- Front half of a pet robot's barrel-shaped body; it carries the face and the treat cover's hinge.
- Datum: middle of the wheel axle; x along it, face toward -y, z up.
- Rear shell meets it at y = 0.
- End plates: radius 41.7, outer faces at x = ±55, sloping back 0.76 from radius 36 to the edge; screws 2.2 at radius 38.8, 40° above and 30° below forward.
- Wheel rims turn outside, bore radius 45 from x = ±54.
- Eye window: 62 × 17.4, centred at z = 25.2, curved to radius 44.3 about z = 3, with three 5 mm tabs.
- Sensor pane: 11 × 7 × 0.8, front face at y = -39.7, z = 7.4; view 8 × 4.6.
- Face board: front at y = -28, screws at x = ±16, z = 11; the eye mask's ears, 1.2 thick, lie between it and this shell's bosses.
- Treat outlet: 26 × 15.5 at z = -14.8.
- Hinge pin: 2 × 20 at y = 2.6, z = 42.3; the cover's tongue is 13 wide and opens 135°.
- Treat box: radius 25 at mid-width, about y = 5, z = 8.5; it is lifted out of its cradle to the rear and upward, 40° above level, past the hinge.
- Cell: 43 × 30.5 × 7.3, on the rear shell's rails, front at y = -15.25, underside at z = -28.6; this shell keeps it from sliding forward, with 0.5 play.
- A guard surrounds it, inner radius 43.4 about z = 3 at mid-width, open at the face.
- Takes a 30 N paw through the guard and 0.45 m falls. 20,000 a year.

Falls decide the material: PC, injection moulded, with a 2.2 mm wall. The mould opens along y, so the outlet and the sensor's recess come from the cavity and the eye opening from the core. Only the ends and the hinge bores need side cores.

The barrel is 42 mm in radius at the middle, 1.4 mm inside the guard. A raised brow of 43.7 mm radius frames the eye window through the guard's opening. The window lies on a ledge at 42.45 mm, with notches for its tabs.

At each end, a 2 mm flange lies on the end plate's outer face and takes two screws. Its collar has a 44 mm radius, which leaves 1 mm to the turning rim and keeps hair back.

A lip reaches 1.5 mm into the rear shell and lines up the joint. Two lugs reach over the joint and carry the hinge pin in 2.1 mm bores, so the cover can be pinned before the rear shell goes on. The edge of the notch between them stops the open cover.

CAD program (FreeCAD, mm):

```python
"""Front shell."""

import math
import FreeCAD as App
import Part
from FreeCAD import Vector

LIFT, WALL = 3, 2.2
BARREL = [(0, 42, LIFT), (5, 41.9, LIFT), (10, 41.5, LIFT), (15, 40.9, LIFT), (20, 40.1, LIFT), (25, 39.1, LIFT),
          (30, 38.1, LIFT), (35, 37.5, LIFT), (40, 38.7, 2.6), (45, 42.6, 1.4), (50, 47.7, 0)]
RIM_R, RIM_X = 48.5, 53
COLLAR_R, COLLAR_BORE, COLLAR_X, FLANGE_R, FLANGE_CONE = 44, 42, 57, 36, 0.8  # the labyrinth inside the wheel
LIP, LIP_X = 1.5, 47
SHELL_SCREW_R, SHELL_SCREW_ANGLES = 38.8, (40, -30)
EYE_Z, EYE_W, EYE_H, EYE_END = 25.2, 62, 17.4, 10.5
BROW_R = 43.7
LEDGE_R = 42.45
EYE_TAB_W, EYE_TAB_H, EYE_TABS = 5, 1.2, [(0, 1), (-15, -1), (15, -1)]  # x, up or down
SENSOR_Z, SENSOR_W, SENSOR_H = 7.4, 8, 4.6
SENSOR_Y, SENSOR_SEAT_Y = -40.7, -39.7
PANE_W = 11
PANE_H = 7
PANE_T = 0.8
OUTLET_Z, OUTLET_W, OUTLET_H = -14.8, 26, 15.5
FACE_BOARD_Y = -28
FACE_SCREWS = [(-16, 11), (16, 11)]
BOX_Y, BOX_Z, BOX_TILT = 5, 8.5, 40  # the cradle opens upward and to the rear
BOX_R = 25
SEAM = 0.25
HINGE_Y = 2.6
HINGE_Z = 42.3
HINGE_L = 20
KNUCKLE_R = 2.4
TONGUE_X = 6.5
LUG_X = 10.4
LUG_BORE = 2.1
NOTCH_Y = -2.7
CELL_L = 30.5
PLATE_X = RIM_X
PLATE_T = 2
SCREW_PILOT, SCREW_CLEAR, BOSS_D = 1.7, 2.5, 5  # for 2.2 thread-forming screws
FAR = 200
IN_CRADLE = App.Placement(Vector(0, BOX_Y, BOX_Z), App.Rotation(Vector(1, 0, 0), BOX_TILT - 90))  # its z points out of the trough, at the cover


def polar(r, angle):
    return r * math.cos(math.radians(angle)), r * math.sin(math.radians(angle))


def at_y(y):
    """The placement of an outline (x, z) at y; it looks toward the face."""
    return App.Placement(Vector(0, y, 0), App.Rotation(Vector(1, 0, 0), 90))


def slab(x=(-FAR, FAR), y=(-FAR, FAR), z=(-FAR, FAR)):
    (x0, x1), (y0, y1), (z0, z1) = sorted(x), sorted(y), sorted(z)
    return Part.makeBox(x1 - x0, y1 - y0, z1 - z0, Vector(x0, y0, z0))


def turned(profile):
    """A solid of revolution about the x axis from (radius, x) corners."""
    points = [Vector(x, r, 0) for r, x in profile]
    face = Part.Face(Part.makePolygon(points + points[:1]))
    return face.revolve(Vector(0, 0, 0), Vector(1, 0, 0), 360)


def rounded_outline(x, z, w, h, r):
    """A rounded rectangle about (x, z), drawn in the XY plane."""
    dx, dz = w / 2 - r, h / 2 - r
    arcs = [Part.makeCircle(r, Vector(x + sx * dx, z + sz * dz, 0), Vector(0, 0, 1), a, a + 90)
            for sx, sz, a in ((1, 1, 0), (-1, 1, 90), (-1, -1, 180), (1, -1, 270))]
    lines = [Part.makeLine(Vector(x + dx, z + h / 2, 0), Vector(x - dx, z + h / 2, 0)),
             Part.makeLine(Vector(x - w / 2, z + dz, 0), Vector(x - w / 2, z - dz, 0)),
             Part.makeLine(Vector(x - dx, z - h / 2, 0), Vector(x + dx, z - h / 2, 0)),
             Part.makeLine(Vector(x + w / 2, z - dz, 0), Vector(x + w / 2, z + dz, 0))]
    return Part.Wire([edge for pair in zip(arcs, lines) for edge in pair])


def pad(x, z, w, h, r, y0, y1, draft=1.0):
    """A rounded rectangle about (x, z) that runs from y0 to y1 and narrows on the way."""
    narrowing = abs(y1 - y0) * math.tan(math.radians(draft))
    if not r:
        (ya, a), (yb, b) = sorted(((y0, 0), (y1, narrowing)))
        return Part.makeWedge(x - w / 2 + a, ya, z - h / 2 + a, z - h / 2 + b, x - w / 2 + b,
                              x + w / 2 - a, yb, z + h / 2 - a, z + h / 2 - b, x + w / 2 - b)
    wires = []
    for y, less in ((y0, 0), (y1, narrowing)):
        wire = rounded_outline(x, z, w - 2 * less, h - 2 * less, r - less)
        wire.Placement = at_y(y)
        wires.append(wire)
    return Part.makeLoft(wires, True, True)


def pin(x, z, d, y0, y1, draft=0.0):
    """A round post or hole about (x, z), d across at y0."""
    base, direction = Vector(x, y0, z), Vector(0, y1 - y0, 0)
    if draft:
        return Part.makeCone(d / 2, d / 2 - abs(y1 - y0) * math.tan(math.radians(draft)), abs(y1 - y0), base, direction)
    return Part.makeCylinder(d / 2, abs(y1 - y0), base, direction)


def rod(y, z, d, x0, x1):
    return Part.makeCylinder(d / 2, abs(x1 - x0), Vector(min(x0, x1), y, z), Vector(1, 0, 0))


def lofted(rows, inset):
    """Circles through the rows, inset square to the surface."""
    rows = [(-x, r, z) for x, r, z in rows[:0:-1]] + rows
    wires = []
    for k, (x, r, z) in enumerate(rows):
        a, b = rows[max(k - 1, 0)], rows[min(k + 1, len(rows) - 1)]
        slope = (b[1] - a[1]) / (b[0] - a[0])
        wire = Part.Wire(Part.makeCircle(r - inset * math.hypot(1, slope)))
        # the circle faces +x and its seam lies at the rear
        wire.Placement = App.Placement(Vector(x, 0, z), App.Rotation(Vector(1, 1, 1), 120))
        wires.append(wire)
    return Part.makeLoft(wires, True, False, False, 8)


def skin(inset=0.0):
    return lofted(BARREL, inset)


def both_ends(profile):
    return [turned([(r, s * x) for r, x in profile]) for s in (1, -1)]


def rims():
    end = BARREL[-1][0]
    return both_ends([(0, end), (RIM_R - 0.3, end), (RIM_R, end + 0.6), (RIM_R, RIM_X - 0.5), (RIM_R - 0.5, RIM_X),
                      (COLLAR_R + 0.1, RIM_X), (COLLAR_R, COLLAR_X), (0, COLLAR_X)])


def rim_bores():
    end, seat = BARREL[-1][0], PLATE_X + PLATE_T
    return both_ends([(0, end - 0.3), (43, end - 0.3), (44.8, end), (44.8, end + 0.8), (COLLAR_BORE, end + 1.1),
                      (COLLAR_BORE, seat - FLANGE_CONE), (FLANGE_R, seat), (FLANGE_R, COLLAR_X + 1), (0, COLLAR_X + 1)])


def shell_screws(side):
    """(y, z) of the screws that hold the front (-1) or rear (1) shell to an end plate."""
    return [(side * y, z) for y, z in (polar(SHELL_SCREW_R, a) for a in SHELL_SCREW_ANGLES)]


def shell_screw_holes(side):
    return [rod(y, z, SCREW_CLEAR, s * (PLATE_X + 1), s * (COLLAR_X + 1)) for y, z in shell_screws(side) for s in (1, -1)]


def lip_zones(reach):
    """Where the front shell's lip runs: all along the bottom, and on both sides of the hinge."""
    y = (-0.5, reach)
    return [slab((-LIP_X, LIP_X), y, (-FAR, 0)), *(slab((s * 14, s * LIP_X), y, (0, FAR)) for s in (1, -1))]


def eye_outline(grow):
    straight, r = EYE_W / 2 - EYE_END, EYE_H / 2 + grow
    edges = []
    for s in (1, -1):
        ellipse = Part.Ellipse(Vector(s * straight, EYE_Z, 0), EYE_END + grow, r)
        start = -s * math.pi / 2
        edges.append(ellipse.toShape(start, start + math.pi))
        edges.append(Part.makeLine(Vector(s * straight, EYE_Z + s * r, 0), Vector(-s * straight, EYE_Z + s * r, 0)))
    return Part.Wire(edges)


def eye_prism(grow0, y0, grow1, y1):
    wires = []
    for grow, y in ((grow0, y0), (grow1, y1)):
        wire = eye_outline(grow)
        wire.Placement = at_y(y)
        wires.append(wire)
    return Part.makeLoft(wires, True, True)


def eye_tabs(play=0.0):
    """The eye window's three tabs, or with play their notches in the brow."""
    return [slab((x - EYE_TAB_W / 2 - play, x + EYE_TAB_W / 2 + play), (-45, -15),
                 (EYE_Z + s * (EYE_H / 2 - 1), EYE_Z + s * (EYE_H / 2 + EYE_TAB_H + 8 * play))) for x, s in EYE_TABS]


def drum(r):
    """A cylinder about the barrel's centre line: the brow and the eye window are curved to it."""
    return rod(0, LIFT, 2 * r, -40, 40)


def eye_opening():
    return eye_prism(-1.3, -15, -1.6, -45)


def sensor_recess():
    return pad(0, SENSOR_Z, 15, 10.4, 4, SENSOR_Y - 2, SENSOR_Y, 20)


def outlet():
    return pad(0, OUTLET_Z, OUTLET_W + 1.6, OUTLET_H + 2.6, 7.5, -45, -28, 6)


def hinge_gap():
    return pad(0, HINGE_Z + 6, 2 * (TONGUE_X + SEAM) + 0.15, 22, 0, 8, -19, 0.6)


def hinge_notch():
    """The room for the cover's tongue; its edge stops the open cover."""
    return hinge_gap().common(slab(y=(NOTCH_Y, FAR)))


def hinge_lugs():
    """Two eyes that reach over the parting and carry the cover's pin."""
    lugs = pad(0, HINGE_Z + 6, 2 * LUG_X + 0.4, 2 * KNUCKLE_R + 12.4, 0, -18, HINGE_Y + KNUCKLE_R, 0.6)
    lugs = lugs.cut(hinge_gap())
    return lugs.cut(slab(y=(-BOX_R, FAR)).transformed(IN_CRADLE.toMatrix()))  # the box is lifted out past them


sensor_seat = pad(0, SENSOR_Z, 16, 11, 3, SENSOR_SEAT_Y - 2.2, SENSOR_SEAT_Y + PANE_T, 10)
pane_pocket = pad(0, SENSOR_Z, PANE_W + 0.2, PANE_H + 0.2, 2.1, SENSOR_SEAT_Y, SENSOR_SEAT_Y + 2, 0)
board_bosses = [pin(x, z, BOSS_D, -41, FACE_BOARD_Y - 1.2, 1) for x, z in FACE_SCREWS]
lugs = hinge_lugs()
cell_stops = [pad(s * 9, -33, 1.8, 18, 0, -30, -CELL_L / 2 - 0.5, 0.7) for s in (1, -1)]
sensor_hole = pad(0, SENSOR_Z, SENSOR_W + 0.1, SENSOR_H + 0.1, 1.85, -45, -35, 0)
pilots = [pin(x, z, SCREW_PILOT, -25, FACE_BOARD_Y - 8.8) for x, z in FACE_SCREWS]

room = skin(WALL).fuse(rim_bores())
room = room.cut([sensor_seat, *board_bosses, lugs, *cell_stops])

brow = eye_prism(1.7, -15, 1.3, -45).common(drum(BROW_R))

rebate = eye_prism(0.1, -15, 0.1, -45).fuse(eye_tabs(0.1)).removeSplitter()
rebate = rebate.cut(drum(LEDGE_R))

zones = lip_zones(LIP)
lip = zones[0].fuse(zones[1:]).removeSplitter()
lip = lip.common(skin(WALL / 2 + 0.05))

shell = skin().fuse([*rims(), brow]).removeSplitter()
shell = shell.cut(slab(y=(0, FAR)).cut(lugs))
shell = shell.fuse(lip).removeSplitter()
shell = shell.cut(room)
shell = shell.cut([eye_opening(), rebate, sensor_recess(), outlet(), hinge_notch(), rod(HINGE_Y, HINGE_Z, LUG_BORE, -HINGE_L, HINGE_L)])
shell = shell.cut([sensor_hole, pane_pocket, *pilots, *shell_screw_holes(-1)])

result = shell.removeSplitter()
Part.show(result)
```
